A 14 W notebook processor needs its heat gathered and passed to a heat pipe. Measured from the processor's centre, its lid is 31 x 31 mm, and four M2 screw seats stand at ±22/±22 mm, 1.1 mm higher than the lid. A soft thermal pad, 1.5 mm thick before it is squeezed and of 6 W/mK, fills the space between.

The pipe, 8 mm wide and 2 mm thick, is soldered on top. It starts at 20/5 mm and crosses to the left, slanting 14 degrees toward the front. The keyboard's underside is 3.8 mm above the screw seats. The computer works in rooms up to 35 °C, and 200,000 are built a year.

Heat enters over 31 x 31 mm but leaves through a strip 8 mm wide, so the plate must conduct well sideways and take solder. Copper does both.

With 3.8 mm above the seats and 2 mm of pipe, a 1 mm plate leaves 0.8 mm of air under the keyboard. It is 52 mm square, which puts 2.8 mm of metal outside each 2.4 mm screw hole and gives the pipe about 47 mm of length to solder to. The corners have a 4 mm radius.

Screwed to its seats, the plate squeezes the pad from 1.5 to 1.1 mm. The pad's resistance is then 1.1 mm / (6 W/mK x 961 mm²) = 0.19 K/W, or 2.7 K at 14 W. The squeeze also pushes the plate's middle up between the screws, and that bow is still to be measured.

It is a plain blank, tumbled to take off the burrs so that it lies flat on the pad.

The part in FreeCAD (millimetres):

```python
"""Heat plate. x = 0 is the computer's midline and y = 0 its front edge, so the processor's centre is at CPU; z = 0 is the underside, on the screw seats."""

import FreeCAD as App
import Part
from FreeCAD import Vector

SIDES = (1, -1)
M2_HOLE = 2.4
CPU = (-24, 140)
HEAT_PLATE = ((52, 52), 1, 4)
COOLER_SCREWS = [(CPU[0] + s * 22, CPU[1] + t * 22) for s in SIDES for t in SIDES]

size, thickness, corner_radius = HEAT_PLATE

plate = Part.makeBox(
    size[0],
    size[1],
    thickness,
    Vector(CPU[0] - size[0] / 2, CPU[1] - size[1] / 2, 0),
)
corners = [e for e in plate.Edges if e.BoundBox.ZLength > thickness / 2]
plate = plate.makeFillet(corner_radius, corners)

holes = [Part.makeCylinder(M2_HOLE / 2, thickness, Vector(x, y, 0)) for x, y in COOLER_SCREWS]

result = plate.cut(holes)
Part.show(result)
```
